- Top of a table in a robot cell. It locates four loose trays, so that the robot finds every nest again after a tray change.
- Datum: the table's middle, x along it.
- Below: a frame of 30 x 30 mm slotted profile, 1060 x 250 outside. Its long rails run at y = ±110 and take M6 slot nuts anywhere.
- Above: trays of 260 x 250 mm with flat undersides, at x = ±132.5 and ±397.5. Each has two holes of 8.6 mm for 8 mm pins, at 115 mm either side of its middle, and takes pins up to 4 mm high.
- Room: 600 mm either way in x, 170 in y.
- A person may lean on it with 300 N.
- Oil mist; 40 needed a year.

This is a flat locating plate, so it is laser-cut from 5052 sheet and anodised. The pin holes are finished by reaming to 7.98 mm, because a laser edge is too rough for a press fit.

Eight holes lie on the middle line at x = ±17.5, ±247.5, ±282.5 and ±512.5. Dowels of 8 x 12 pressed through the 8 mm plate stand 4 mm proud, as the trays allow.

The thickness also keeps the plate flat. A 200 mm wide strip between the rails, 190 mm clear, sags about 0.07 mm under 300 N.

Four M6 screws at x = ±430, y = ±110 reach nuts in the rails. They lie under the trays, so they are countersunk; the heads take about 3.4 mm of the 8. The plate measures 1090 x 280, 15 mm past the frame all round, with 3 mm corners.

CAD program (CadQuery, mm):

```python
"""Long table plate."""

import cadquery as cq

TABLE_GRID = 30
TABLE_T = 8
TABLE_LIP = 15
TABLES = {"Long": dict(x=1060, y=250, trays=4),
          "Short": dict(x=260, y=350, trays=1)}
TRAY_PIN = 115
CLEARANCE = {2.5: 2.9, 3: 3.4, 4: 4.5, 5: 5.5, 6: 6.6, 8: 9}
SUNK_HEAD = 2.24  # ISO 10642, times the thread


def grid_of(x, y):
    return [(i * x, k * y) for i in (-1, 1) for k in (-1, 1)]


def table_screws(table):
    return grid_of(table["x"] / 2 - 100, (table["y"] - TABLE_GRID) / 2)


def tray_places(table):
    return [((k + 0.5) / table["trays"] - 0.5) * table["x"] for k in range(table["trays"])]


kind = "Long"

table = TABLES[kind]
plate = (
    cq.Workplane("XY")
    .box(table["x"] + 2 * TABLE_LIP, table["y"] + 2 * TABLE_LIP, TABLE_T, centered=(True, True, False))
    .edges("|Z")
    .fillet(3)
    .faces(">Z")
    .workplane(origin=(0, 0, 0))
    .pushPoints([(x + side * TRAY_PIN, 0) for x in tray_places(table) for side in (-1, 1)])
    .hole(7.98)
    .faces(">Z")
    .workplane(origin=(0, 0, 0))
    .pushPoints(table_screws(table))
    .cskHole(CLEARANCE[6], SUNK_HEAD * 6, 90)
)

result = plate
```
